Job: a wall across the front bay of a tracked carrier that holds the motor electronics and ties the two frame plates beside it. Those plates are steel, with inner faces 514.3 mm apart. A steel cross beam lies in front of the wall's upper edge, its rear face running from 541 to 592 mm above the ground. Stay above 200 mm and below 592 mm.

From the centre line and the ground:
- Two drives of 0.75 kg on the front, M4 threads at x = ±57 and ±97, z = 275 and 455.
- One brake unit of 0.75 kg behind, M4 at x = ±122, z = 370.
- An upright tube on the front, M5 through-screws at x = 0, z = 300 and 440.
- Two cables at x = ±77, z = 515, in rubber grommets made for an 18 mm hole in sheet of about 2 mm.

Rain, mud and constant shaking. Twenty a year.

The units weigh little over 2 kg together, so strength doesn't set the thickness. The grommets do: they want about 2 mm, and 1.9 mm sheet suits them. S235 can be welded to the steel plates and beam.

It stays flat. Held along both sides and the top, it needs no flanges, and as a flat panel it also stops the two frame plates from leaning over together. The width is the full 514.3 mm, so its ends meet the plates for welding.

The height runs from 228 to 570 mm. The top laps the beam by 29 mm, enough for a weld along the edge. The bottom lies 47 mm below the lowest screws and 28 mm above the room limit.

All holes are cut by the laser with the outline: 4.5 mm for M4, 5.5 mm for M5 and 18 mm for the grommets. That puts every unit in place without marking out. The frame is powder coated after welding.

The model, in OpenSCAD:

```openscad
// Bulkhead, drawn lying flat: y is the height above the ground, and z runs through the sheet toward the front.

$fn = 96;

clear = [[2.5, 2.9], [3, 3.4], [4, 4.5], [5, 5.5], [6, 6.6], [8, 9], [10, 11], [12, 13]];
link_x = 300;
cheek_gap = 76.2;
inner_t = 4.76;
inner_x = link_x - cheek_gap / 2 - inner_t;
bulkhead_t = 1.9;
bulkhead_z = [228, 570];
middle_screw_zs = [300, 440];
drive_size = [62, 210, 45];
drive_x = 77;
drive_z = 365;
unit_ear = 14;
grommet_hole = 18;
chopper_size = [230, 60, 30];  // behind the bulkhead, in the open air
chopper_z = 370;
corner_r = 3;
sides = [-1, 1];

drive_holes = [drive_size[1] - 30, drive_size[0] - 22];
drive_screws = [
    for (s = sides, i = sides, k = sides)
        [s * drive_x + i * drive_holes[1] / 2, drive_z + k * drive_holes[0] / 2]
];
bulkhead_cables = [for (s = sides) [s * drive_x, 515]];
chopper_screws = [for (s = sides) [s * (chopper_size[0] + unit_ear) / 2, chopper_z]];

module circles(d, points) {
    for (p = points)
        translate(p)
            circle(d = d);
}

module rounded_rectangle(size, r) {
    offset(r = r)
        square([size[0] - 2 * r, size[1] - 2 * r], center = true);
}

module bulkhead() {
    linear_extrude(height = bulkhead_t)
        difference() {
            translate([0, (bulkhead_z[0] + bulkhead_z[1]) / 2])
                rounded_rectangle([2 * inner_x, bulkhead_z[1] - bulkhead_z[0]], corner_r);
            circles(grommet_hole, bulkhead_cables);
            circles(lookup(4, clear), concat(drive_screws, chopper_screws));
            circles(lookup(5, clear), [for (z = middle_screw_zs) [0, z]]);
        }
}

bulkhead();
```
